In the toggle of a welding clamp, this part pushes the lever's crank when the slider drives it.
- It joins two parallel 12 mm pins, 27 mm apart.
- Crank pin: fixed in two cheeks with 12.5 mm between them. The part turns on it, greased.
- Fork pin: must sit fast in the part. A slider tongue, 6 mm thick and centred, turns on the middle of this pin and reaches up to 12 mm from its axis. A roller runs on each side, from 6.25 mm off the middle plane.
- Swing against the slider: 107°, passing over the tongue's front end.
- Release ball: 9 mm across, fixed to the slider in the middle plane. At the open end of the swing its centre lies 13.3 mm from the fork pin's axis along the part, and 10.1 mm to the side of the part's centreline.
- Load: 30.2 kN in compression, held still.
- 1,200 pieces a year.

Load and room pull against each other. The width is 12.4 mm, which leaves 0.05 mm a side in the cheeks and beside the rollers. The tongue needs a 6.2 mm slot, so two cheeks of 3.1 mm remain. Over the 10 mm waist they carry 30,200 / (2 x 3.1 x 10) = 487 MPa on average, with higher peaks by the pin. That calls for a strong core and hard eyes: 16MnCr5, case-hardened and ground.

The slot is drawn for a 100 mm disc cutter and ends 13 mm from the fork pin's axis, 1 mm beyond the tongue's reach. The cutter's size comes from its arbor: the slot is 21 mm deep from the eye's end, so a 63 mm cutter would leave 31.5 - 21 = 10.5 mm beside its axis, too little for a usual arbor and its collars. The 100 mm cutter leaves 50 - 21 = 29 mm, which is enough.

The eyes have a radius of 8 mm. Between them the waist is held to 10 mm, which clears the release ball by 10.1 - 5 - 4.5 = 0.6 mm. The fork eye is ground to 11.98 mm for a press fit, so the load passes from cheeks to rollers over the shortest length of pin. The crank eye is 12.03 mm and turns freely. Its full width keeps the pressure to about 217 MPa.

The part in FreeCAD (millimetres):

```python
"""Link. Its slotted eye straddles the slider's tongue and grips the fork pin right beside the rollers; the other turns on the crank pin."""

import math

import FreeCAD as App
import Part
from FreeCAD import Vector

LEAD = 0.4
LINK_L = 27
PIN_D = 12
GROUND_PRESS = 0.02
PIN_PLAY = 0.03
LINK_T = 12.4
LINK_EYE_R = 8
LINK_W = 10
LINK_WAIST_R = 6.5
LINK_SLOT_W = 6.2
LINK_SLOT_X = 13
LINK_CUTTER_D = 100  # leaves room for the arbor's collars beside the eye


def bore(d, depth, lead=LEAD):
    """A through hole with a lead-in at each end."""
    r = d / 2
    far_end = Part.makeCone(r + lead, r, lead, Vector(0, 0, -depth))
    barrel = Part.makeCylinder(r, depth - 2 * lead, Vector(0, 0, lead - depth))
    mouth = Part.makeCone(r, r + lead, lead, Vector(0, 0, -lead))
    return barrel.multiFuse([far_end, mouth])


def link_outline():
    # centre of the waist fillet, tangent to the eye and to the straight side
    reach = LINK_EYE_R + LINK_WAIST_R
    y = LINK_W / 2 + LINK_WAIST_R
    centre = Vector(math.sqrt(reach**2 - y**2), y, 0)

    a1 = centre * (LINK_EYE_R / reach)
    b1 = Vector(centre.x, LINK_W / 2, 0)
    m1 = centre + ((a1 - centre) + (b1 - centre)).normalize() * LINK_WAIST_R

    # the same fillet at the other three corners
    a2, m2, b2 = [Vector(LINK_L - p.x, p.y, 0) for p in (a1, m1, b1)]
    a3, m3, b3 = [Vector(p.x, -p.y, 0) for p in (a2, m2, b2)]
    a4, m4, b4 = [Vector(p.x, -p.y, 0) for p in (a1, m1, b1)]

    curves = [
        Part.Arc(a4, Vector(-LINK_EYE_R, 0, 0), a1),
        Part.Arc(a1, m1, b1),
        Part.LineSegment(b1, b2),
        Part.Arc(b2, m2, a2),
        Part.Arc(a2, Vector(LINK_L + LINK_EYE_R, 0, 0), a3),
        Part.Arc(a3, m3, b3),
        Part.LineSegment(b3, b4),
        Part.Arc(b4, m4, a4),
    ]
    return Part.Face(Part.Wire([c.toShape() for c in curves]))


LINK_EYES = [(0, PIN_D - GROUND_PRESS), (LINK_L, PIN_D + PIN_PLAY)]
LINK_CUT = Vector(LINK_SLOT_X - LINK_CUTTER_D / 2, 0, -LINK_SLOT_W / 2)

part = link_outline().translated(Vector(0, 0, -LINK_T / 2)).extrude(Vector(0, 0, LINK_T))
part = part.cut(Part.makeCylinder(LINK_CUTTER_D / 2, LINK_SLOT_W, LINK_CUT))
for x, d in LINK_EYES:
    part = part.cut(bore(d, LINK_T, LEAD).translated(Vector(x, 0, LINK_T / 2)))

result = part.removeSplitter()
Part.show(result)
```
